A lifting arm swings about a vertical spindle, and this fixed disc is what its parking brake grips and its end stop pushes against. All radii are from the spindle's axis. The disc lies on a housing's ring face, 155 mm outside and 130 mm inside, under a cap whose 129.9 mm spigot passes through it into the housing. Six M6 cap screws sit on a 143 mm circle from 0°, and three 6 mm pins on the same circle at 30°, 150° and 270°. The brake caliper is made for a 6 mm disc; it reaches in to radius 129 and its slot is closed at radius 157. A stop block is held by M12 screws at radii 104 and 136, both at 190°. The stop takes 7 kN at radius 100, and the brake 150 N m. We need 40 a year, for dusty indoor use.

The caliper sets the thickness at 6 mm and nearly sets the rim: radius 155 leaves 2 mm to the bottom of its slot. A flat ring like this is laser cut from S355 plate and then drilled.

The stop's torque is 7 kN x 0.1 m = 700 N m. I don't leave that to friction under six M6 screws. The three pins take 700/(3 x 0.0715) = 3.3 kN each from it. The stop pushes on one side only, so its 7 kN also adds 7/3 = 2.3 kN to each pin. On the worst pin the two nearly line up and make 5.6 kN, which presses on 6 x 6 mm of disc with about 155 MPa; S355 yields at 355 MPa, so the holes bear it. Their holes are therefore drilled to 6 mm, while the M6 screws get 6.6 mm and the stop's screws 13.5 mm.

The bore is 130.8 mm, so the cap's spigot passes with 0.45 mm a side and centres in the housing below. The pins locate the disc.

The model, in build123d:

```python
"""Main disc."""

import math
from build123d import *

BASE_ANGLE = 39
CLEAR = {4: 4.5, 5: 5.5, 6: 6.6, 8: 9, 10: 11, 12: 13.5, 16: 17.5, 20: 22}
CUT_PLAY = 0.8  # on a spigot in a laser-cut hole
BEARING_32017 = (85, 130, 29, 22)
DISC_T = 6
MAIN_DISC_R = 155
DISC_PIN_D = 6
DISC_PINS = 3
SEAL_CAP_PCD = 143
SEAL_CAP_SCREWS = 6
STOP_SCREW_XS = (-51, -19)
STOP_ANGLE = 229


def sin(angle):
    return math.sin(math.radians(angle))


def cos(angle):
    return math.cos(math.radians(angle))


def ring(count, diameter, start=0):
    return [(diameter / 2 * cos(start + 360 * k / count), diameter / 2 * sin(start + 360 * k / count)) for k in range(count)]


SEAL_CAP_HOLES = ring(SEAL_CAP_SCREWS, SEAL_CAP_PCD)
DISC_PIN_HOLES = ring(DISC_PINS, SEAL_CAP_PCD, 30)
STOP_HOLES = [hole for x in STOP_SCREW_XS for hole in ring(1, 2 * (MAIN_DISC_R + x), STOP_ANGLE - BASE_ANGLE)]
ON_XY = (Align.CENTER, Align.CENTER, Align.MIN)


def cut_holes(places, diameter, depth, z=0):
    """Holes from height z upward; a negative depth goes down."""
    with Locations(*[(x, y, z + min(depth, 0)) for x, y in places]):
        Cylinder(diameter / 2, abs(depth), align=ON_XY, mode=Mode.SUBTRACT)


def disc(diameter, bore, thickness, *holes):
    """A ring of plate with holes, each kind as (places, diameter)."""
    with BuildPart() as part:
        with BuildSketch():
            Circle(diameter / 2)
            Circle(bore / 2, mode=Mode.SUBTRACT)
        extrude(amount=thickness)
        for places, hole in holes:
            cut_holes(places, hole, thickness)
    return part.part


result = disc(2 * MAIN_DISC_R, BEARING_32017[1] + CUT_PLAY, DISC_T, (SEAL_CAP_HOLES, CLEAR[6]), (DISC_PIN_HOLES, DISC_PIN_D), (STOP_HOLES, CLEAR[12]))
```
